- Job: at each end of a track wheel, hold the ball bearing's inner ring on the fixed axle, and give the shaft seal a surface to run on.
- Distances run along the axle from the wheel's middle.
- Axle: 20.012 mm across, ending at 30. The bearing, 20 x 47 x 14, lies from 5 to 19 against the axle's collar.
- Seal: 25 x 47 x 7, with dust lip, from 19.5 to 26.5.
- The turning hub has a 47 mm bore and ends at 29.
- The beam plate's inner face lies at 30. An M10 bolt draws it against the axle's end. On some wheels it has a slot 36 mm high, centred on the axle; there the bolt draws up a sliding block instead, whose tongue fills the slot's height and ends flush with the plate's inner face.
- Side load when the robot skids round: up to 1.7 kN. The wheel turns at up to 60 r/min.
- Grit, sludge and water outside, grease inside.
- 960 a year.

Grit under the seal's lip decides the material: 420 stainless, turned from bar, hardened, then ground in the bore, on the land and on both ends. At 960 a year, parting off from bar suits it.

The sleeve fills the 11 mm from bearing to beam plate, and is meant to clamp the inner ring. With the present axle it may fail to: that ends at 30 too, and the bearing's ring may be up to 0.12 mm narrow, so that the bolt seats plate or tongue on the axle and leaves the sleeve loose by that much. The axle's designer is therefore asked to shorten it by 0.3 mm at each end, to 29.7, before any are made. With the narrowest ring, that leaves 0.18 mm for the tolerances of both lengths; the sleeve keeps its 11 mm. Its 25 mm land is 8 mm long, and a 0.6 mm chamfer leads the seal's lip on. The 20.000 bore grips the axle lightly.

A flange 46 mm across and 3 thick ends the sleeve. It overlaps the 36 mm slot by 5 mm above and below; those two segments measure about 195 mm², so 1.7 kN presses with 9 MPa. The flange also runs inside the hub with 0.5 mm of radial gap, ahead of the seal, and keeps coarse grit off it. Since it stands 1 mm beyond the hub, the hub can't rub on the plate.

CAD program (CadQuery, mm):

```python
"""Wheel sleeve."""

import cadquery as cq

WHEEL_BEARING = (20, 47, 14)  # 6204
WHEEL_SEAL, SLEEVE_FLANGE = (25, 47, 7), (46, 3)  # the flange runs inside the hub, ahead of the seal
AXLE_COLLAR = 10
BEAM_GAP = 60


def wheel_sleeve():
    """It clamps a bearing's inner ring between the axle's collar and the beam; the seal runs on it."""
    bore, land, (flange, t) = WHEEL_BEARING[0] / 2, WHEEL_SEAL[0] / 2, SLEEVE_FLANGE
    start, end = AXLE_COLLAR / 2 + WHEEL_BEARING[2], BEAM_GAP / 2
    bore_chamfer, land_chamfer = 0.4, 0.6
    return (
        cq.Workplane("XZ")
        .moveTo(bore, start + bore_chamfer)
        .lineTo(bore + bore_chamfer, start)
        .lineTo(land - land_chamfer, start)
        .lineTo(land, start + land_chamfer)
        .lineTo(land, end - t)
        .lineTo(flange / 2, end - t)
        .lineTo(flange / 2, end)
        .lineTo(bore, end)
        .close()
        .revolve(360, (0, 0, 0), (0, 1, 0))
    )


result = wheel_sleeve()
```
